Six stacker heads stand in a row on top of a shallow cabinet, and this part joins them to its six posts. With x from the machine's middle and y rearward from the cabinet's front face, the posts have M6 threads at x = ±196.5, ±235.5 and ±628.5, y = 32.5; the heads are centred on x = ±108, ±324 and ±540, each with four M5 threads 72 mm either side of its centre at y = 13 and 55, and tubes and leads rise into each head between them. Rack and full stack put 65 N on each head at y = -63, besides its own weight of about 22 N at y = -10, and every head is set by a gauge before it is tightened. The panels' inner faces lie at y = 2 and 63 and x = ±645.5, with a 2 mm radius inside the front corners; 60 a year.

All six heads must line up with one robot, so they share one bar, 1,287 x 61 x 12 mm, milled from aluminium 6061-T6 and anodised. It fills the depth between the panels. Its ends stop 2 mm short of the end panels, where their inner bends begin.

Each head has a window of 80 x 36 mm below it for tubes and leads. A strip 12.5 mm wide remains on either side. Rack and stack hang 65 mm in front of the beam, and the head's own weight 12 mm, so they pull on the rear screws, 53 mm behind its front edge, with (65 x 65 + 22 x 12) / 53 = 85 N a pair and press that edge down with 65 + 22 + 85 = 172 N. The nearest post is 88.5 mm away, so even the front strip alone would see 172 x 88.5 / (12.5 x 12² / 6) = 51 MPa, under a fifth of the alloy's yield.

The holes for the heads' M5 screws are 6.6 mm wide, so each head can shift 0.8 mm any way while it is gauged. The M6 heads are sunk 6.5 mm, as the stacker heads lie over them.

CAD program (CadQuery, mm):

```python
"""Beam."""

import cadquery as cq

LENGTH = 1295
BACK = 65
SECTION, PITCH = 432, 216  # one panel; one station
PANEL_T = 2
BEND_R = 2
UPRIGHT_X = 196.5
BEAM_T = 12
SECTIONS = [k * SECTION for k in (-1, 0, 1)]
STATIONS = [(k - 2.5) * PITCH for k in range(6)]
UPRIGHTS = [x + s * UPRIGHT_X for x in SECTIONS for s in (-1, 1)]
INSIDE = BACK - PANEL_T
CABINET_Y = BACK / 2
PLATE_Y = -63
HEAD_SCREWS = [(s * 72, y) for s in (1, -1) for y in (76, 118)]
CLEAR = {2.5: 2.9, 3: 3.4, 4: 4.5, 5: 5.5, 6: 6.6}
CAP = {2: 3.8, 2.5: 4.5, 3: 5.5, 4: 7, 5: 8.5, 6: 10}

windows = (
    cq.Workplane("XY")
    .pushPoints([(x, CABINET_Y) for x in STATIONS])
    .rect(80, 36)
    .extrude(BEAM_T)
    .edges("|Z")
    .fillet(10)
)

beam = (
    cq.Workplane("XY", origin=(0, CABINET_Y, 0))
    .box(LENGTH - 2 * (PANEL_T + BEND_R), INSIDE - PANEL_T, BEAM_T, centered=(True, True, False))
    .cut(windows)
    .faces(">Z")
    .workplane(origin=(0, 0, BEAM_T))
    .pushPoints([(x + dx, PLATE_Y + y) for x in STATIONS for dx, y in HEAD_SCREWS])
    .hole(CLEAR[6])  # wide: a gauge sets each head
    .faces(">Z")
    .workplane(origin=(0, 0, BEAM_T))
    .pushPoints([(x, CABINET_Y) for x in UPRIGHTS])
    .cboreHole(CLEAR[6], CAP[6] + 1, 6.5)
)

result = beam
```
